At the front left corner of a heated food cabinet, a post covers the edge of the 5 mm clear side wall and backs up the hinges of a 1.1 kg door, whose weight pulls with about 10 N at the upper hinge. Take x = 0 at the wall's inner face (positive into the chamber), y = 0 at the cabinet's front plane and z = 0 at the base's lower edge: the wall fills x = -5 to 0 from y = 2 rearward, the floor is at z = 25 and the ceiling at z = 373. Two hinge leaves, 50 high and 1.9 thick, lie on the wall's outer face at z = 74 and 314 and run forward past y = 0; their M4 screws are at y = 12.5, z = 58.5, 89.5, 298.5 and 329.5, and two more M4 screws pass the wall at y = 34, z = 82 and 324. Hands and wet cloths touch it daily; 2,000 are needed a year.

Daily wiping and a hinge load call for stainless steel; I use 0.91 mm 304, laser cut and folded, then polished where hands meet its edges.

A flange 42 mm deep lies against the wall's inner face, so all six screws clamp the plastic between steel and the parts outside. Its holes are 4.5 mm. The front face wraps round the wall's edge and ends in an 8 mm lip, which turns the cut edge to the rear, away from fingers. The short lip is folded first.

The leaves have to pass through the front face, so it has two slots of 3.3 × 52 mm, which leave 0.7 mm on each side of a leaf and 1 mm at each end. The inner flange stops at z = 25.3, just above the floor, while the front face runs on down beside the base. The post is 371.3 mm high and ends 1.7 mm under the ceiling.

CAD program (CadQuery, mm):

```python
"""Hinge post."""

import cadquery as cq

T, BEND_R = 0.91, 1  # folded sheet
PANEL, BOND = 5, 0.5  # clear polycarbonate, and the silicone between it and a door's trim
CLEAR = 4.5
FLOOR = 25
POST_W = 15.5
POST_H = 371.3
POST_FLANGE = 42
POST_LIP = 8
POST_SCREW_Y, POST_SCREW_Z = 34, (82, 324)
LEAF_T = 1.9
LEAF_L = 50
LEAF_SCREW = 18.5
LEAF_PITCH = 31
PIN_D = 4
PIN_GRIP = 0.05
HINGE_Z = (74, 314)
TRIM_T = 1
MAGNET_T = 1.5
DOOR_OUT = (PIN_D - PIN_GRIP) / 2
DOOR_IN = DOOR_OUT - PANEL
DOOR_STAND = BOND + TRIM_T + MAGNET_T - DOOR_IN  # from the pin to the magnet's face
SIDES = (-1, 1)

HINGE_SCREWS = [(LEAF_SCREW, z + s * LEAF_PITCH / 2) for z in HINGE_Z for s in SIDES]

post = (
    cq.Workplane("XY")
    .polyline([
        (-POST_W, POST_LIP),
        (-POST_W, 0),
        (T, 0),
        (T, POST_FLANGE),
        (0, POST_FLANGE),
        (0, T),
        (T - POST_W, T),
        (T - POST_W, POST_LIP),
    ])
    .close()
    .extrude(POST_H)
)
post = post.edges("|Z").filter(lambda e: abs(e.Center().y - T) < 0.01).fillet(BEND_R)
post = post.edges("|Z").filter(lambda e: abs(e.Center().y) < 0.01).fillet(BEND_R + T)

# the inner flange ends above the floor
post = post.cut(
    cq.Workplane("XY", origin=(-BEND_R, 0, 0))
    .box(POST_W, POST_FLANGE, FLOOR + 0.3, centered=False)
)

# slots for the leaves
post = post.cut(
    cq.Workplane("XZ")
    .pushPoints([(-PANEL - LEAF_T / 2, z) for z in HINGE_Z])
    .rect(LEAF_T + 1.4, LEAF_L + 2)
    .extrude(T, both=True)
)

post = post.cut(
    cq.Workplane("YZ")
    .pushPoints([(x - DOOR_STAND, z) for x, z in HINGE_SCREWS] + [(POST_SCREW_Y, z) for z in POST_SCREW_Z])
    .circle(CLEAR / 2)
    .extrude(2 * T, both=True)
)

result = post
```
